A loading ramp pivots at its nose on two lugs, one each side. Design that lug; we need two for the one robot.

Datum is the pivot axis. The ramp's lowest cross tube, 25 mm square 6061, has its underside 22 mm above the axis and is centred over it. The pivot is a shoulder bolt with a 7.96 mm shank, 12 mm long, screwed into a fixed lug on the chassis. Leave about 1 mm between the two lugs and a little end play under the bolt's head.

The ramp tilts through 11 degrees, slowly, a few times a day. With two robots aboard, the nose carries about 0.7 kN. Assume a twisted ramp puts it all on one lug. Both pivots have to line up once the ramp is finished.

The lug is a short 6061 plate welded under the cross tube. Of the bolt's 12 mm shank it fills 10, which leaves 1 mm to the chassis lug and 1 mm of end play.

It is 22 mm wide, with a full 11 mm radius round the pivot, so it keeps the same outline to its neighbour as it tilts. That leaves 7 mm of metal each side of the 8 mm hole. The ramp's weight presses the top of the hole onto the bolt: with 0.7 kN on one lug, that is 700 / (8 x 10) = 8.8 MPa, so stiffness and a long bearing matter more here than strength.

The outline is laser-cut. Welding would pull a finished hole out of line, so the seat is reamed to 8 mm together with the opposite lug's afterwards. A 0.5 mm chamfer at each end guides the bolt in.

The part in FreeCAD (millimetres):

```python
"""Wedge lug."""

import FreeCAD as App
import Part
from FreeCAD import Vector

TUBE = 25
HALF = TUBE / 2
LEAF = 10
LEAD_IN = 0.5  # chamfer at both ends of a reamed seat
PIVOT = 8
LENGTH = 940
NOSE = -LENGTH / 2
SILL_Z = 169.5  # the wedge's bottom rails
NOSE_PIVOT = (NOSE + HALF, 135)
KNUCKLE = 11


def make_wedge_lug():
    """Hangs from the foot tube and turns on the nose pivot."""
    top = SILL_Z - HALF - NOSE_PIVOT[1]
    sides = Part.makePolygon([
        Vector(KNUCKLE, 0, 0),
        Vector(KNUCKLE, top, 0),
        Vector(-KNUCKLE, top, 0),
        Vector(-KNUCKLE, 0, 0),
    ])
    knuckle = Part.Arc(Vector(-KNUCKLE, 0, 0), Vector(0, -KNUCKLE, 0), Vector(KNUCKLE, 0, 0)).toShape()
    outline = Part.Wire(sides.Edges + [knuckle])
    lug = Part.Face(outline).extrude(Vector(0, 0, LEAF))
    lug = lug.cut(Part.makeCylinder(PIVOT / 2, LEAF))

    rims = [e for e in lug.Edges if isinstance(e.Curve, Part.Circle) and abs(e.Curve.Radius - PIVOT / 2) < 1e-6]
    return lug.makeChamfer(LEAD_IN, rims)


result = make_wedge_lug()
Part.show(result)
```
